A transformer's oil conservator stands on two legs behind the tank. Each leg rests on a bracket with two upright side plates. Design the side plate, 160 a year.

Measure outward from the tank wall and upward from the top of its 60 mm deep belt. The leg's seat plate has its underside at 561 mm up and reaches from 331 to 761 mm out.

The rim and cover project 80 mm from the wall. The rim's underside is at 509 mm and the cover's top at 547 mm. The cover must lift straight off. A radiator bar, 5 mm thick and 40 mm high, runs across at 392.5 mm out and 475 mm up. It is slid in lengthwise after painting.

The four plates share the full conservator, estimated at 650 kg, with its centre 680 mm from the wall. They stand outdoors, within reach of hands.

The plate starts on the belt, follows the wall up to the rim's underside and carries the leg's seat beyond the cover. Its lower edge slopes from the belt out to a tip 60 mm deep.

This route makes it far deeper than the load asks. Each plate takes 650 × 9.81 / 4 = 1.6 kN. At the wall that gives 1,600 × 680 / (8 × 509² / 6) = 3 MPa, so 8 mm of S235 is plenty.

Beside the rim the edge starts 15 mm clear and slopes away outward. Nothing overhangs the cover, which can rise straight up.

The radiators' bar passes through a 64 mm hole. Its corners reach 20 mm from its middle, so 12 mm stays free all round when it is slid in past the fresh paint.

The shape, hole included, is cut from plate in one pass. The outer edges are broken by 0.5 mm, and paint follows welding. Cutting leaves the hole's edges sharp as well, where hands feed the bar through, so they are broken by 0.5 mm too, on both faces, before the plate is welded on.

The part in build123d (millimetres):

```python
"""Bracket cheek. Stands on the upper belt and reaches out under a conservator leg"""

from math import radians, tan
from build123d import *

EDGE_BREAK = 0.5
TANK_W = 880
SIDE_Y = TANK_W / 2
RIM_Z, RIM_W, RIM_T = 1830, 80, 16
RIB_W = 60
BELT_Z = (692, 1305)
BANK_Z = 1045
HEADER_SPAN = 1300
TIE_BAR_OUT = 390
TIE_BAR_UP = 85
TIE_BAR_T = 5
TAPPED_SEAT_T = 20
CONS_Y = 1120
KNEE_Z = 2745
LEG_SLANT = 9
LEG_FOOT_Z = 1900
LEG_FOOT = (160, 430, 14)
CHEEK_T = 8
BRACKET_TOP = LEG_FOOT_Z - LEG_FOOT[2] - TAPPED_SEAT_T
LEG_SHIFT = (KNEE_Z - LEG_FOOT_Z) * tan(radians(LEG_SLANT))


def outline(points):
    """A sketch through points (x, y) or (x, y, corner radius)."""
    if sum(a[0] * b[1] - a[1] * b[0] for a, b in zip(points, [*points[1:], points[0]])) < 0:
        points = points[::-1]
    with BuildSketch() as sketch:
        Polygon(*[p[:2] for p in points], align=None)
        for radius in sorted({p[2] for p in points if len(p) > 2}):
            spots = [Vector(p[:2]) for p in points if p[2:] == (radius,)]
            fillet([v for v in sketch.vertices() if any((Vector(v) - s).length < 0.001 for s in spots)], radius)
    return sketch.sketch


def dressed(blank, plane=Plane.XY):
    """A plate or a sawn bar with the edges of its outline and holes broken, on the two faces that lie as the plane does."""
    with BuildPart() as part:
        add(blank)
        widest = part.faces().filter_by(plane).group_by(lambda face: round(face.outer_wire().length))[-1]
        chamfer([edge for face in widest for edge in face.edges()], EDGE_BREAK)
    return part.part


reach = CONS_Y - LEG_SHIFT + LEG_FOOT[1] / 2 - SIDE_Y
top, notch, clear = BRACKET_TOP - BELT_Z[1], RIM_Z - RIM_T - BELT_Z[1], RIM_W + 15
with BuildPart() as part:
    with BuildSketch():
        add(outline([(0, 0), (RIB_W, 0), (reach, top - 60), (reach, top), (clear + 60, top), (clear, notch), (0, notch)]))
        with Locations((TIE_BAR_OUT + TIE_BAR_T / 2, BANK_Z + HEADER_SPAN / 2 + TIE_BAR_UP - BELT_Z[1])):
            Circle(32, mode=Mode.SUBTRACT)
    extrude(amount=CHEEK_T)

result = dressed(part.part)
```
